In a rack-lifting robot, a gearmotor works the whole lift through one crank of 24 mm radius. Distances are outward from the gearmotor's flange face.

- Flange: 80 mm across, ISO 9409-1-63-7-M6, with M6 threads on a 63 mm circle. Its 6 mm dowel hole lies opposite the crank pin; the stepped dowel has a 5 mm shank, 9 mm long, for the crank.
- Support bearing: 80 mm bore, 15 mm wide, from 4 to 19 mm.
- Drive rod: 15 mm thick with a 20 mm bore, centred at 29.6 mm and held by a standard 20 mm circlip.
- Load: 8 kN from the rod, 190 N m in normal lifting, and 420 N m if the motor stalls at its peak.
- The rod passes over the crank's face, so nothing there may stand in its way.
- 2,000 a year.

The pin is overhung and carries the full 8 kN. Pressed into a 20 mm thick disc, it would load the edges of its seat with about 6 × 157,000 / (20 × 20²) = 118 MPa on top of the direct load, and could work loose. So disc and pin are turned from one slug of quenched and tempered 42CrMo4, the pin in eccentric jaws.

The journal is ground, with a 19 mm undercut of 1 mm radius at its root. The rod's middle lies 6.6 mm from there, so bending makes about 79 MPa. A stall in mid-stroke pulls with 420 / 0.024 = 17,500 N and makes about 172 MPa, well below the steel's yield point of some 650 MPa. Towards the dead centres the same torque pulls harder: within some 20° of them it can reach 650 / 172 = 3.8 times that force and bend the pin for good. So the drive must limit its torque to 100 N m there, which still lifts the load, as that needs only about 8,000 × 0.024 × sin 20° = 66 N m.

A recess 3 mm deep centres the disc on the 80 mm flange. The bearing sits against a shoulder on the 86 mm rim. Six M6 screws, sunk 10 mm to clear the rod, hold about 6 × 9,000 × 0.15 × 0.0315 = 255 N m by friction. The dowel takes the rest at a stall. The seventh thread lies under the pin and stays empty.

CAD program (OpenSCAD, mm):

```openscad
// Lift crank.

$fn = 192;

HUB_BORE = 14;
FLANGE_PILOT = 3;
CLEAR_6 = 6.6;
RUN = 0.04;
END_PLAY = 0.3;
PIN_D = 20;
PIN_HEAD_D = 26;
PIN_HEAD_T = 2;
PIN_END = 3;
GROOVE_D = 19;
GROOVE_W = 1.3;
DIAMOND_SHANK_D = 5;
CRANK_FLANGE_D = 80;  // ISO 9409-1-63-7-M6
CRANK_PCD = 63;
STROKE = 60;
LIFT_ARM = 70;
TIE_ARM = 56;
ARM_Y = 106;
ARM_T = 20;
ROD_T = 15;
CRANK_D = 86;
HOUSING_Y = 96;
BEARING_BORE = 80;
BEARING_W = 15;
HOUSING_T = 29;

ARM_SWING = asin(STROKE / 2 / LIFT_ARM);
CRANK_R = TIE_ARM * sin(ARM_SWING);
JOURNAL = PIN_HEAD_T + ROD_T + END_PLAY;
CRANK_FIX = [45, 90, 135, 225, 270, 315];  // angles on the pitch circle
CRANK_DOWEL = 180;

CRANK_T = ARM_T + FLANGE_PILOT;
CRANK_SINK = 10;
HOUSING_OUT = HOUSING_Y + HOUSING_T;
CRANK_SHOULDER = HOUSING_OUT - BEARING_W - ARM_Y + FLANGE_PILOT;
CRANK_SEAT_R = (BEARING_BORE + 0.02) / 2;
UNDERCUT_D = 19;
UNDERCUT_R = 1;

eps = 0.01;

// A hole from z0 to z1, open at both ends.
module hole(d, z0, z1) {
    translate([0, 0, z0 - eps])
        cylinder(d = d, h = z1 - z0 + 2 * eps);
}

module on_pcd(angles) {
    for (a = angles)
        rotate([0, 0, a])
            translate([CRANK_PCD / 2, 0, 0])
                children();
}

module disc() {
    rotate_extrude()
        polygon([
            [0, 0],
            [CRANK_D / 2 - 0.5, 0],
            [CRANK_D / 2, 0.5],
            [CRANK_D / 2, CRANK_SHOULDER],
            [CRANK_SEAT_R, CRANK_SHOULDER],
            [CRANK_SEAT_R, CRANK_T - 1],
            [CRANK_SEAT_R - 1, CRANK_T],
            [0, CRANK_T]
        ]);
}

// The recess for the flange, with a lead-in at the rim's edge.
module flange_recess(lead = 0.5) {
    r = CRANK_FLANGE_D / 2;
    rotate_extrude()
        polygon([
            [0, -eps],
            [r + lead, -eps],
            [r + lead, 0],
            [r, lead],
            [r, FLANGE_PILOT],
            [0, FLANGE_PILOT]
        ]);
}

// The crank pin; a round undercut blends its ground journal into the collar.
module crank_pin() {
    r = (PIN_D - RUN) / 2;
    head_r = PIN_HEAD_D / 2;
    root = 1;  // sunk into the disc
    groove_end = JOURNAL + GROOVE_W;
    end = groove_end + PIN_END;
    undercut_x = UNDERCUT_D / 2 + UNDERCUT_R;
    undercut_z = PIN_HEAD_T + UNDERCUT_R;
    undercut_end = acos((r - undercut_x) / UNDERCUT_R);
    steps = 32;

    rotate_extrude()
        polygon(concat(
            [[0, -root], [head_r, -root], [head_r, PIN_HEAD_T]],
            [for (i = [0 : steps])
                let (a = 270 + (undercut_end - 270) * i / steps)
                [undercut_x + UNDERCUT_R * cos(a), undercut_z + UNDERCUT_R * sin(a)]],
            [
                [r, JOURNAL],
                [GROOVE_D / 2, JOURNAL],
                [GROOVE_D / 2, groove_end],
                [r, groove_end],
                [r, end - 1],
                [r - 1, end],
                [0, end]
            ]
        ));
}

// Its overhung pin carries the whole lift, and is of one piece with the disc.
// z points outward from the rim's edge, which lies 3 mm behind the flange face.
module lift_crank() {
    difference() {
        union() {
            disc();
            translate([CRANK_R, 0, CRANK_T])
                crank_pin();
        }
        flange_recess();
        hole(HUB_BORE, 0, CRANK_T);
        on_pcd(CRANK_FIX) {
            hole(CLEAR_6, 0, CRANK_T);
            translate([0, 0, CRANK_T - CRANK_SINK])
                cylinder(d = 11, h = CRANK_SINK + eps);
        }
        on_pcd([CRANK_DOWEL])
            hole(DIAMOND_SHANK_D, 0, CRANK_T);
    }
}

lift_crank();
```
